Holder for a rover's camera, which looks out through the body's end wall. Zero is the wall's outer face; negative is inward, mm.

1. Wall: 4.5 thick, with a 21 hole. Three M1.6 screws come from outside on a 26 circle and reach to -7 or -8. At the rear camera a plate 1 thick, with a 16 hole round the lens's axis, lies on the wall under the screws' heads.
2. Lens: M12 x 0.5, thread 8 long behind a head of 14; the head's shoulder is at -7 when in focus.
3. The lens must move 1 either way to focus, turned from the front by a tube key round its head, and then be locked without harm to its thread.
4. Sensor board: 18 x 21 x 1.6, front face at -20, two M1.6 x 5 screws 16.6 apart.
5. Low sun must not glint into the lens.
6. No part of the holder may stand proud of the wall.

It is fitted from inside the body. Launch vibration, vacuum, dust. Six a year.

Lens, sensor and hood must share one axis, so I make them one turned piece of 6061, anodised black against glints.

The barrel is 20.6 mm across, 0.2 mm a side less than the printed hole, and stops 0.3 mm short of the wall's outer face. A flange of 32 x 3 mm lies behind the wall and is tapped M1.6 right through, so the outside screws pull it up.

The hood's bore is 17 mm, which leaves 1.5 mm round the 14 mm lens head for the tube key. The rear camera's plate, with its 16 mm hole, leaves only 1 mm, so a key that serves both cameras must be less than 16 mm across. The hood's bore flares to 19 mm at the mouth.

The M12 x 0.5 thread runs from -8 to -20. With its shoulder at -7, the lens can go 1 mm further in before it touches the thread's front face. A radial M2 hole at -11.5, behind the flange, takes a nylon-tipped set screw that locks the focus.

The rear face carries the sensor board on two blind M1.6 threads, 4.5 mm deep.

The part in CadQuery (millimetres):

```python
"""Camera mount. Black hood and lens holder in one; a tube key passes round the lens's head. z = 0 is the wall's outside."""

import math
import cadquery as cq

BREAK = 0.3  # lead-in chamfers and broken edges
PITCH = {1.6: 0.35, 2: 0.4, 2.5: 0.45, 3: 0.5, 4: 0.7, 5: 0.8}
POINT = 1 / math.tan(math.radians(59))  # height of a drill's point for its radius
WALL_PLAY = 0.2
CAMERA_D = 21
CAMERA_PCD = 26
CAMERA_PAD_T, CAMERA_FLANGE_D, CAMERA_FLANGE_T, CAMERA_L = 4.5, 32, 3, 20
HOOD_D, HOOD_BORE, HOOD_CONE_L, HOOD_L, HOOD_SETBACK, HOOD_PLAY = 19, 17, 3, 8, 0.3, 2 * WALL_PLAY
LENS_THREAD = 12
FOCUS_SCREW_Z = -11.5
SENSOR_PITCH = 16.6
SENSOR_THREAD_L = 4.5


def ring_of(pcd, count, start):
    return [(pcd / 2 * math.cos(a), pcd / 2 * math.sin(a)) for a in (math.radians(start + k * 360 / count) for k in range(count))]


CAMERA_HOLES = ring_of(CAMERA_PCD, 3, 30)
SENSOR_HOLES = ring_of(SENSOR_PITCH, 2, 90)


def turned(*points):
    """A turned piece about Z; its points are (radius, z)."""
    return cq.Workplane("XZ").polyline(points).close().revolve(360, (0, 0), (0, 1))


def blind_thread(d, depth):
    """A blind tapped hole going up from z = 0, with its tapping hole and the drill's point."""
    r, drilled = (d - PITCH[d]) / 2, depth + 3 * PITCH[d]
    return turned((0, 0), (d / 2, 0), (d / 2, depth), (r, depth), (r, drilled), (0, drilled + r * POINT))


barrel, flange, back = (CAMERA_D - HOOD_PLAY) / 2, CAMERA_FLANGE_D / 2, -CAMERA_PAD_T - CAMERA_FLANGE_T
mount = turned((HOOD_D / 2, -HOOD_SETBACK), (barrel - BREAK, -HOOD_SETBACK), (barrel, -HOOD_SETBACK - BREAK), (barrel, -CAMERA_PAD_T), (flange, -CAMERA_PAD_T),
               (flange, back), (barrel, back), (barrel, -CAMERA_L), (LENS_THREAD / 2, -CAMERA_L), (LENS_THREAD / 2, -HOOD_L), (HOOD_BORE / 2, -HOOD_L),
               (HOOD_BORE / 2, -HOOD_CONE_L))
mount = mount.cut(cq.Workplane("XY").pushPoints(CAMERA_HOLES).circle(1.6 / 2).extrude(-CAMERA_L))  # tapped M1.6
thread = blind_thread(1.6, SENSOR_THREAD_L)
for x, y in SENSOR_HOLES:
    mount = mount.cut(thread.translate((x, y, -CAMERA_L)))
mount = mount.cut(cq.Workplane("YZ", origin=(0, 0, FOCUS_SCREW_Z)).circle(2 / 2).extrude(CAMERA_D))  # tapped M2

result = mount
```
